An upright compressor tank needs its cylindrical middle, 30,000 times a year. It joins two domed steel ends of 315 mm outside diameter, which add 4.7 L each and whose rims can be stepped to plug 8 mm into whatever bore results; together the three must hold 24 L. The tank is rated for 11 bar and tested at one and a half times that, condensed water stands in it, and two 22 mm handle tubes are welded upright to its outside, over the top 67 mm, and carry the machine of about 28 kg when it is lifted.

The ends leave 24 − 9.4 = 14.6 L for this piece. With a 2.5 mm wall the bore is 310 mm, so the length comes to 194 mm.

At 11 bar the hoop stress is 1.1 × 155 / 2.5 = 68 MPa, and 102 MPa in the test. Mild steel S235, ordered as its vessel grade P235S, yields at 235 MPa. The rest is reserve for rust and for the local load of the handle, and the wall is thick enough to weld the tubes on without burning through.

The blank is cut from coil, rolled and butt-welded along one straight seam. Inside, the seam's bead is ground flush over the last 10 mm at each end, or the stepped rims would not go in. It has no holes: every port can go in the ends, so nothing interrupts the wall. Only the handle could come near the seam, so the shell is turned to keep the seam well clear of both tubes and their welds. Both edges are left square, because the stepped rims centre the ends and back the round welds.

The model, in CadQuery:

```python
"""Shell."""

import cadquery as cq

TANK_R = 157.5
TANK_T = 2.5
SEAM_LOW, SEAM_HIGH = 142, 336

inside = 2 * (TANK_R - TANK_T)
outside = 2 * TANK_R
height = SEAM_HIGH - SEAM_LOW

result = cq.Workplane("XY").circle(outside / 2).circle(inside / 2).extrude(height)
```
